Owners lift a robot vacuum's dust box straight up out of its well with finger and thumb, then open it over a bin, so its cover has to serve for both; full, the box weighs about 115 g. From the robot's centre and the floor, the box's rim lies at 56 over x 14 to −88 and y ±66 with R20 and R45 corners and 1.3 mm walls, and ledges at x −32 stand 0.9 out from both sides at 44; the well leaves room there from x −43 to −21, out to y ±78.5 and down to 36.5, and the robot's lid bears at 57.4. The filter's top is at 52.3, clean air flows over it to a 28 mm hole at x −60, and two pockets in it, 24.8 × 20.8 at x −28, y ±14.5, reach down to 43.6; yearly need is 100,000.

Nothing may stand above 57.4, so the grip goes downward. Two wells, 22 × 18 and 12.4 deep, dip into the filter's pockets, and the 11 mm bar between them is what finger and thumb pinch.

I mould the cover in PP because its latches are bent at every emptying. Each is 10 wide and 1.8 thick, and hooks 0.7 under its ledge. Over a length of 12 mm that bends the plastic by about 1.3 %, which PP bears again and again. The hook's face is flat, so the weight of the box can't open it. A lip at the foot lets the thumb pull it clear.

The plate is 1.4 thick. A rim and three small posts round the air hole hold the filter down, and 3.7 mm stays free above it for the air. Windows behind the latches let the mould form the hooks without slides.

The part in FreeCAD (millimetres):

```python
"""Box cover."""

import math
import FreeCAD as App
import Part
from FreeCAD import Vector

THIN = 1.3
DRAFT, SHUT_OFF = 1, 2.5
BOX_FRONT = 14
BOX_REAR = -88
BOX_HALF = 66
BOX_FRONT_R = 20
BOX_REAR_R = 45
FILTER_Z = 50.4
BOX_TOP = 56
CHIMNEY_D = 28
FRAME_T, MESH_T, BOX_COVER_T = 1.4, 0.5, 1.4
GRIP_X = -28
GRIP_Y = 14.5
GRIP_L = 22
GRIP_W = 18
GRIP_Z = 45
GRIP_WALL = 1.1
LATCH_X = -32
LATCH_W = 10
LATCH_T = 1.8
LATCH_Z = 44
LATCH_PLAY = 0.25
FAN_X = -60


def polar(r, angle, about=(0, 0)):
    return (about[0] + r * math.cos(math.radians(angle)), about[1] + r * math.sin(math.radians(angle)))


def lean(height, angle=DRAFT):
    return abs(height) * math.tan(math.radians(angle))


SIDES = (1, -1)
FAN = (FAN_X, 0)
LATCHES = [App.Placement(Vector(LATCH_X, s * BOX_HALF, 0), App.Rotation(Vector(0, 0, 1), s * 90)) for s in SIDES]

# rear, front, right, left, radius of the rear corners, radius of the front corners
BOX = (BOX_REAR, BOX_FRONT, -BOX_HALF, BOX_HALF, BOX_REAR_R, BOX_FRONT_R)


def grip_area(side):
    y = side * GRIP_Y
    return (GRIP_X - GRIP_L / 2, GRIP_X + GRIP_L / 2, y - GRIP_W / 2, y + GRIP_W / 2, 5, 5)


def outline(area, grow, z):
    """The wire round an area at the height z, grown all round, its corners rounded."""
    x0, x1, y0, y1, r0, r1 = area
    x0, x1, y0, y1 = x0 - grow, x1 + grow, y0 - grow, y1 + grow
    r0, r1 = r0 + grow, r1 + grow
    up = Vector(0, 0, 1)
    return Part.Wire([
        Part.makeCircle(r0, Vector(x0 + r0, y0 + r0, z), up, 180, 270),
        Part.makeLine(Vector(x0 + r0, y0, z), Vector(x1 - r1, y0, z)),
        Part.makeCircle(r1, Vector(x1 - r1, y0 + r1, z), up, 270, 360),
        Part.makeLine(Vector(x1, y0 + r1, z), Vector(x1, y1 - r1, z)),
        Part.makeCircle(r1, Vector(x1 - r1, y1 - r1, z), up, 0, 90),
        Part.makeLine(Vector(x1 - r1, y1, z), Vector(x0 + r0, y1, z)),
        Part.makeCircle(r0, Vector(x0 + r0, y1 - r0, z), up, 90, 180),
        Part.makeLine(Vector(x0, y1 - r0, z), Vector(x0, y0 + r0, z)),
    ])


def drafted(area, grow, root, tip, angle=DRAFT):
    """A solid from the height root to the height tip, toward which it narrows by the draft angle."""
    return Part.makeLoft([outline(area, grow, root), outline(area, grow - lean(tip - root, angle), tip)], True, True)


def prism(points, way):
    return Part.Face(Part.makePolygon(points + points[:1])).extrude(way)


def hook(corners, width, angle=DRAFT):
    """A snap arm of the profile (u, z), hanging from its top, with draft on its sides."""
    heights = [c[1] for c in corners]
    root, tip = max(heights) + 0.1, min(heights) - 0.1
    a, b = width / 2, width / 2 - lean(tip - root, angle)
    arm = prism([Vector(u, -width, z) for u, z in corners], Vector(0, 2 * width, 0))
    sides = prism([Vector(-10, y, z) for y, z in ((-a, root), (a, root), (b, tip), (-b, tip))], Vector(30, 0, 0))
    return arm.common(sides)


top, catch, inner = BOX_TOP + BOX_COVER_T, LATCH_Z - LATCH_PLAY, 1.55
outer = inner + LATCH_T

cover = drafted(BOX, -THIN - 0.15, BOX_TOP + 0.5, FILTER_Z + FRAME_T + MESH_T)
cover = cover.cut(drafted(BOX, -THIN - 1.4, FILTER_Z, BOX_TOP + 1))
cover = cover.fuse(Part.Face(outline(BOX, 0, BOX_TOP)).extrude(Vector(0, 0, BOX_COVER_T))).removeSplitter()

# two latches, each with a lip for the thumb
lip = Part.makeBox(outer + 1, LATCH_W + 9, BOX_COVER_T, Vector(-1, -(LATCH_W + 9) / 2, BOX_TOP))
slot = Part.makeBox(2, LATCH_W + 1.6, BOX_COVER_T + 2, Vector(inner - 2, -(LATCH_W + 1.6) / 2, BOX_TOP - 1))
latch = hook([(inner, top), (inner, BOX_TOP), (1.2, catch), (0.2, catch), (0.2, catch - 0.5), (1.3, catch - 2.3), (5, catch - 6), (6.1, catch - 4.9),
              (outer + 0.15, catch - 2.3), (outer, BOX_TOP), (outer, top)], LATCH_W, SHUT_OFF)
for place in LATCHES:
    matrix = place.toMatrix()
    cover = cover.fuse(lip.transformed(matrix)).removeSplitter()
    cover = cover.cut(slot.transformed(matrix))
    cover = cover.fuse(latch.transformed(matrix)).removeSplitter()

# finger and thumb pinch the bar between two wells, and lift the box out
for s in SIDES:
    cover = cover.fuse(drafted(grip_area(s), GRIP_WALL, top - 0.2, GRIP_Z - GRIP_WALL))
    cover = cover.cut(drafted(grip_area(s), 0, top + 0.2, GRIP_Z))

root, tip = BOX_TOP + 0.5, FILTER_Z + FRAME_T + MESH_T
bosses = [Part.makeCone(0.8, 0.8 + lean(root - tip), root - tip, Vector(*polar(CHIMNEY_D / 2 + 2.5, a, FAN), tip)) for a in (60, 180, 300)]
cover = cover.multiFuse(bosses)

result = cover.removeSplitter()
Part.show(result)
```
